The floor of a bench centrifuge carries its guard, drive and electrics. Places are (x, y) in mm from the rotor's axis, front at −y.

- 1,500 a year, for rooms where ethanol is wiped about.
- The machine weighs up to 125 kg. M4 feet: (±214, −278), (±240, 235).
- Tabs 30 mm wide: front wall, 4 thick, (±120, −291); rear wall, 3 thick, (±120, 276.5); lengthwise ribs, 4 thick, (±215, 225); guard ring, 10 thick, mean radius 251, at 15°, 165°, 270°.
- M8 motor mounts: radius 90, at 90°, 210°, 330°.
- M6 bowl posts: (−185, 0), (92, ±160).
- M4 from above: inverter (160 ± 32, ±73); resistor (−155, 150), (45, 150); earths (120, 235), (20, −125).
- M3 from below: supply (0, −199 ± 27.5).
- The shell, 551 inside, covers y −318 to 278. Its M4 side screws sit 15 above the underside, at y −266, −92, 82, 256.

Five upright pieces and all the units need their places from one part, so I make the floor from one laser-cut sheet of S235, 4 mm thick. It is zinc plated after welding.

Both sides are bent up 30 mm. They stiffen the floor from front to back and take the shell's screws. At 550 mm wide, the tray leaves 0.5 mm a side for the shell. The bend ends 8 mm up, clear of the side threads at 15 mm.

Slots for the walls and ribs are 0.3 mm larger than the tabs, so the pieces locate themselves for welding. The rear wall's slots are open, because that wall stands flush with the edge. The ring's tabs are curved: 30 mm at 246 mm radius bows by 30² / (8 × 246) = 0.46 mm. Their straight slots are therefore 11.5 mm wide.

M4 threads are cut straight into the sheet, with 4 / 0.7 = 5.7 turns. Posts, mounts and supply have threads of their own and get clearance holes.

CAD program (CadQuery, mm):

```python
"""Base."""

from math import cos, radians, sin
import cadquery as cq

WIDTH, FRONT, REAR = 554, -318, 278
FOOT_H = 18
THIN = 3
PLATE = 4
ARMOUR = 10
BASE_W, BASE_H = 550, 30
TAB = (30, 3.5)
TAB_PLAY = 0.3
WALL_TAB_X = 120
RIB_TAB_Y = 225
FEET = [(-214, -278), (214, -278), (-240, 235), (240, 235)]
SIDE_SCREW_Y, SIDE_SCREW_Z = [FRONT + 52 + 174 * k for k in range(4)], 33
WALL_Y = -289  # rear face of the front wall
EARTHS = [(120, 235), (20, -125)]
LUG_X = 215  # the ribs stand at x = ±215
RING_R = 246
RING_TABS = (15, 165, 270)
POSTS = [(-185, 0), (92, -160), (92, 160)]
MOUNT_R = 90
INVERTER_AT, INVERTER_HOLES = (160, 0), [(x, y) for x in (-32, 32) for y in (-73, 73)]
SUPPLY_AT, SUPPLY_HOLES = (0, -199), [(0, -27.5), (0, 27.5)]
RESISTOR_AT, RESISTOR_HOLES = (-55, 150), [(-100, 0), (100, 0)]


def circle_of(radius, count, start=0):
    angles = [radians(start + 360 * k / count) for k in range(count)]
    return [(radius * cos(a), radius * sin(a)) for a in angles]


def trough(width, height, z, radius):
    """A block from front to rear, standing on z, with its lower long edges rounded."""
    return (
        cq.Workplane("XY", origin=(0, (FRONT + REAR) / 2, z))
        .box(width, REAR - FRONT, height, centered=(True, True, False))
        .edges("|Y and <Z")
        .fillet(radius)
    )


# a sheet bent to a U
base = trough(BASE_W, BASE_H, 0, 2 * PLATE).cut(
    trough(BASE_W - 2 * PLATE, BASE_H - PLATE, PLATE, PLATE)
)

for d, origin, places in ((4, (0, 0), FEET + EARTHS), (6.6, (0, 0), POSTS), (9, (0, 0), circle_of(MOUNT_R, 3, 90)),
                          (4, INVERTER_AT, INVERTER_HOLES), (4, RESISTOR_AT, RESISTOR_HOLES), (3.5, SUPPLY_AT, SUPPLY_HOLES)):
    holes = cq.Workplane("XY", origin=(*origin, 0)).pushPoints(places).circle(d / 2).extrude(PLATE)
    base = base.cut(holes)

# slots for the tabs of the walls, ribs and ring
for (x, y), size_x, size_y in (
    ((WALL_TAB_X, WALL_Y - PLATE / 2), TAB[0] + TAB_PLAY, PLATE + TAB_PLAY),
    ((WALL_TAB_X, REAR), TAB[0] + TAB_PLAY, 2 * THIN + TAB_PLAY),
    ((LUG_X, RIB_TAB_Y), PLATE + TAB_PLAY, TAB[0] + TAB_PLAY),
):
    slots = cq.Workplane("XY").pushPoints([(x, y), (-x, y)]).rect(size_x, size_y).extrude(PLATE)
    base = base.cut(slots)

for angle in RING_TABS:
    slot = (
        cq.Workplane("XY")
        .transformed(rotate=(0, 0, angle))
        .center(RING_R + ARMOUR / 2, 0)
        .rect(ARMOUR + 1.5, TAB[0] + 2)
        .extrude(PLATE)
    )
    base = base.cut(slot)

side_screws = (
    cq.Workplane("YZ")
    .pushPoints([(y, SIDE_SCREW_Z - FOOT_H) for y in SIDE_SCREW_Y])
    .circle(2)
    .extrude(WIDTH, both=True)
)
base = base.cut(side_screws)

result = base
```
